One shaft is wanted for two places in a toy car, 60,000 a year in all. As front axle it turns in a hole through a 10 mm wide rod, 8.0 mm at its waist in the rod's middle and 8.17 mm at both mouths, and holds a wheel on each side, whose cross-shaped socket runs from 6.5 to 12.3 mm from the rod's middle and whose outer face is at 15.5 mm, beyond which nothing may stick out. As drive shaft it plugs 8.1 mm deep into a cross socket that fits tips 7.75 mm apart, and it carries a gear whose socket lies between 9.4 and 14 mm from the shaft's inner end; all slots are 2.1 mm wide, those of wheels and gear have lands 1.9 mm apart, and the loads are 20 N across the front axle and 7 mN m of torque.

The slots and lands call for arms 2.0 mm thick: free in the slot, 0.1 mm tight on the lands. Over the arms I take 7.75 mm, which fits the drive socket and leaves 0.25 mm of play in the round hole.

A length of 30 mm serves both places. As front axle it ends 15 mm from the middle, through both wheel sockets and 0.5 mm inside the wheels' outer faces. As drive shaft it passes well beyond the gear.

The load is small. With 10 N at each wheel, 11.5 mm from the hole's waist, where the axle bears, the section of about 20 mm³ sees 6 MPa, so ABS is enough. The inner corners are filled, the tips are rounded, and both ends are chamfered 0.3 mm so that a child finds the socket. It is moulded lying down, parted through one pair of arms and gated at an end, so its length needs no draft.

CAD program (CadQuery, mm):

```python
"""Short axle."""

import math

import cadquery as cq

GRID = 10                                           # hole pitch, and the side of a rod
HOLE = 8                                            # at its waist
RUN_PLAY = 0.25                                     # of a cross shaft in a hole
CROSS_SPAN, CROSS_ARM, CROSS_CORE, CROSS_EDGE = HOLE - RUN_PLAY, 2, 3.4, 0.3    # over the arms, arm, across the inner corners, edge radius
SHORT_AXLE = 30
AXLE_END_R = 1
AXLE_LEAD = 0.3


def cross_section(span, arm, core):
    """The kit's cross, with its inner corners filled."""
    s, a = span / 2, arm / 2
    b = core / math.sqrt(2) - a
    return [
        (s, -a), (s, a), (b, a), (a, b),
        (a, s), (-a, s), (-a, b), (-b, a),
        (-s, a), (-s, -a), (-b, -a), (-a, -b),
        (-a, -s), (a, -s), (a, -b), (b, -a),
    ]


def is_arm_corner(edge):
    """Whether an upright edge is at the tip of an arm."""
    c = edge.Center()
    return max(abs(c.x), abs(c.y)) > CROSS_CORE


length = SHORT_AXLE

sections = []
for z, flare in ((-length / 2, -1), (2 * AXLE_LEAD - length / 2, 1), (length / 2 - 2 * AXLE_LEAD, 1), (length / 2, -1)):
    points = cross_section(GRID, CROSS_ARM + 2 * flare * AXLE_LEAD, CROSS_CORE + 2 * flare * AXLE_LEAD)
    sections.append(cq.Wire.makePolygon([cq.Vector(x, y, z) for x, y in points], close=True))
blunt = cq.Workplane(obj=cq.Solid.makeLoft(sections, True))

# round stock, turned so that its seam lies between the arms
base = cq.Plane(origin=(0, 0, -length / 2), xDir=(1, 1, 0), normal=(0, 0, 1))
bar = cq.Workplane(base).circle(CROSS_SPAN / 2).extrude(length)
outline = cq.Workplane(base).circle(HOLE / 2).extrude(length).edges("%CIRCLE").fillet(AXLE_END_R)

shaft = (
    cq.Workplane("XY", origin=(0, 0, -length / 2))
    .polyline(cross_section(2 * CROSS_SPAN, CROSS_ARM, CROSS_CORE))
    .close()
    .extrude(length)
    .intersect(bar)
    .edges("|Z")
    .filter(is_arm_corner)
    .fillet(CROSS_EDGE)
    .intersect(outline)
    .intersect(blunt)
)

result = shaft
```
